- Closes the front of a 63 mm air cylinder, and guides and seals its piston rod. All positions run forward from its inner, pressurised face.
- Seat in the body: 66 mm bore; the inner face rests on a step that narrows to 65 mm. Sealed by an O-ring 63 x 1.5.
- A retaining ring holds it, with its near face at 5.55 mm. The ring's lugs reach in to 53.6 mm diameter, and further while it is closed for fitting.
- The rod is 15.96 mm and slides 40 mm at up to 500 mm/s. It runs in a bush 18 mm outside and 10 mm long, and in a lip seal for a housing 22 x 4.5 mm, with a wiper lip 1.3 mm long ahead of it.
- The rod's spanner flats begin at 19.6 mm when retracted; stay short of them.
- Loads: 10 bar, and a 9.2 kN blow from a buffer on a ring 24 to 42 mm across.
- Quantity: 1,500 a year.

The blow lands near the middle while the retaining ring holds the rim, so the cover has to be stiff between them. It is turned from 6061-T6, with flange, bush seat and both seal grooves in one chucking so that they share an axis, then anodised.

Behind the struck face a cone rises from 48 mm diameter at the flange to a 30 mm boss, with R4 at both ends. It backs the buffer and leaves room for the ring's lugs.

The O-ring groove starts only 0.8 mm from the inner face. That leaves a land of 2.75 mm against the ring, sheared at 9,200/(π x 63.7 x 2.75) = 17 MPa. The groove floor of 63.7 mm squeezes the cord by 23%.

The bush sits at the inner end and the seal ahead of it, so the cover is 17 mm long and stays 2.6 mm clear of the rod's flats.

The part in build123d (millimetres):

```python
"""Front cover."""

from build123d import *

STROKE = 40
EDGE = 0.3  # edge break
LEAD = 0.5  # lead-in of seats and spigots
LENGTH = 79
FLOOR = 6
SEAT_D = 66
RING_LIP = 4.5  # the edge margin n of DIN 472
RING_GROOVE_W = 2.65
ROD_D = 16
ROD_BUSH_D = 18
ROD_BUSH_LENGTH = 10
COVER_D = SEAT_D - 0.1
COVER_STEP_EDGE = 0.1  # small, so that the flange bears on the narrow step
COVER_CONE_D = 48  # backs the face that the buffer strikes, and clears the lugs of the closed ring
COVER_CONE_H = 11
COVER_BLEND_R = 4  # at both ends of the cone
COVER_BOSS_D = 30
COVER_H = 17
COVER_THROAT_D = 16.5
COVER_GROOVE_D = 63.7
COVER_GROOVE_W = 2
COVER_GROOVE_Z = 0.8  # near the inner face, which leaves the thick land to bear on the retaining ring
ROD_SEAL_D = 22  # housing of a seal and wiper 16 x 22
ROD_SEAL_W = 4.5
WIPER_LIP_D = 19.5
WIPER_LIP_T = 1.3
ROD_SEAL_Z = COVER_H - WIPER_LIP_T - ROD_SEAL_W
BUFFER_T = 6
BUFFER_PROUD = 2  # the hardest rated blow takes 1.4 of it
POCKET_DEPTH = BUFFER_T - BUFFER_PROUD
HOLDER_FLANGE_T = 1.5
PISTON_T = 10.8  # of the rim
PISTON_H = PISTON_T + POCKET_DEPTH  # over the nose
HOLDER_Z = FLOOR + BUFFER_PROUD
PISTON_Z = HOLDER_Z + HOLDER_FLANGE_T
SHOULDER_Z = PISTON_Z + PISTON_H
COVER_Z = SHOULDER_Z + BUFFER_PROUD + STROKE
RING_Z = LENGTH - RING_LIP - RING_GROOVE_W
COVER_FLANGE_T = RING_Z - COVER_Z


def half_section(*points):
    """Half of a round piece's section, through (diameter, z) points."""
    with BuildSketch(Plane.XZ) as section:
        with BuildLine():
            Polyline(*[(d / 2, z) for d, z in points], close=True)
        make_face()
    return section.sketch


def band(inner, outer, z, width):
    """The section of a ring or groove that starts at z."""
    return half_section((inner, z), (outer, z), (outer, z + width), (inner, z + width))


def rims(part, *places):
    """The circular edges at the (diameter, z) places."""
    return [edge for edge in part.edges().filter_by(GeomType.CIRCLE)
            if any(abs(2 * edge.radius - d) < 0.005 and abs(edge.arc_center.Z - z) < 0.005 for d, z in places)]


with BuildPart() as cover:
    revolve(half_section((COVER_THROAT_D, 0), (COVER_D, 0), (COVER_D, COVER_FLANGE_T), (COVER_CONE_D, COVER_FLANGE_T),
                         (COVER_BOSS_D, COVER_CONE_H), (COVER_BOSS_D, COVER_H), (COVER_THROAT_D, COVER_H)), Axis.Z)
    fillet(rims(cover, (COVER_CONE_D, COVER_FLANGE_T), (COVER_BOSS_D, COVER_CONE_H)), COVER_BLEND_R)
    revolve(band(COVER_GROOVE_D, SEAT_D, COVER_GROOVE_Z, COVER_GROOVE_W), Axis.Z, mode=Mode.SUBTRACT)
    revolve(band(ROD_D, ROD_BUSH_D, 0, ROD_BUSH_LENGTH), Axis.Z, mode=Mode.SUBTRACT)
    revolve(band(ROD_D, ROD_SEAL_D, ROD_SEAL_Z, ROD_SEAL_W), Axis.Z, mode=Mode.SUBTRACT)
    revolve(band(ROD_D, WIPER_LIP_D, COVER_H - WIPER_LIP_T, WIPER_LIP_T), Axis.Z, mode=Mode.SUBTRACT)
    chamfer(rims(cover, (COVER_BOSS_D, COVER_H), (ROD_BUSH_D, 0)), LEAD)
    chamfer(rims(cover, (COVER_D, COVER_FLANGE_T), (WIPER_LIP_D, COVER_H)), EDGE)
    chamfer(rims(cover, (COVER_D, 0)), COVER_STEP_EDGE)

result = cover.part
```
